In a robot's wrist joint, a thin steel gear cup drives the output hub. This part lies between them and also clamps the output bearing's inner ring.

- Datum: the hub's end face, 25 mm in diameter. The bearing's inner ring surrounds it, out to 32.6 mm, and stands 0.02 mm proud.
- The gear cup's boss, 27.2 mm in diameter, presses on the other side.
- Six M4 screws on an 18 mm circle, the first at 0°, pull cup and hub together with 4.8 kN each.
- A tube 11 mm in diameter passes through the middle.
- Peak torque is 46 N m, with no slip.
- A fixed shoulder with a 36 mm bore rises 2.5 mm above the datum. The cup is 43 mm wide beyond its boss, turns over this shoulder and must clear it by at least 1 mm.
- Two per arm, 1,000 a year.

Two things decide this disc: grip and height. The screws give 6 × 4.8 × 9 = 260 N m times the friction. Plain metal at 0.15 would hold 39 N m, less than the 46 N m peak. So both faces get a nickel coat with diamond grains, counted at 0.4, which holds 104 N m.

The disc is 3.5 mm thick. That lifts the cup 1 mm above the fixed shoulder even at its boss. It also makes the disc stiff enough to reach from the screws, at radius 9, out to the bearing's ring, which begins at radius 12.5.

It is 30 mm outside: wide enough to press on the ring, and 3 mm clear of the shoulder's bore. The middle hole is 11.2 mm and the screw holes are 4.5 mm.

I turn it from 7075, the strong aluminium, as the screws' whole force passes through it. The holes are drilled on the mill before coating.

The model, in CadQuery:

```python
"""Race disc 17. Clamps the output bearing's inner ring. Its nickel-diamond coat grips flexspline and hub with a friction of 0.4.
Here z = 0 is the joint's output face, not the hub's end face: the disc lies from z = 14, at the hub's end, to 17.5, at the cup."""

import cadquery as cq

CLEAR = {2: 2.4, 2.5: 2.7, 3: 3.4, 4: 4.5, 5: 5.5, 6: 6.6, 8: 9}
LEAD_IN = 0.4

boss = (27.2, 11, 3.6)
cup_bolts = (18, 4, 16)
disc = 3.5
roller = (25, 41, 8)
seal = (30, 37, 4)
hub_count = 6

# stations along z, inward from the output face
roller0 = 6
roller1 = roller0 + roller[2]

result = (
    cq.Workplane("XY", origin=(0, 0, roller1))
    .circle(seal[0] / 2)
    .circle((boss[1] + 0.2) / 2)
    .extrude(disc)
    .edges("%CIRCLE")
    .chamfer(LEAD_IN)
    .faces(">Z")
    .workplane(origin=(0, 0, 0))
    .polarArray(cup_bolts[0] / 2, 0, 360, hub_count)
    .hole(CLEAR[cup_bolts[1]])
)
```
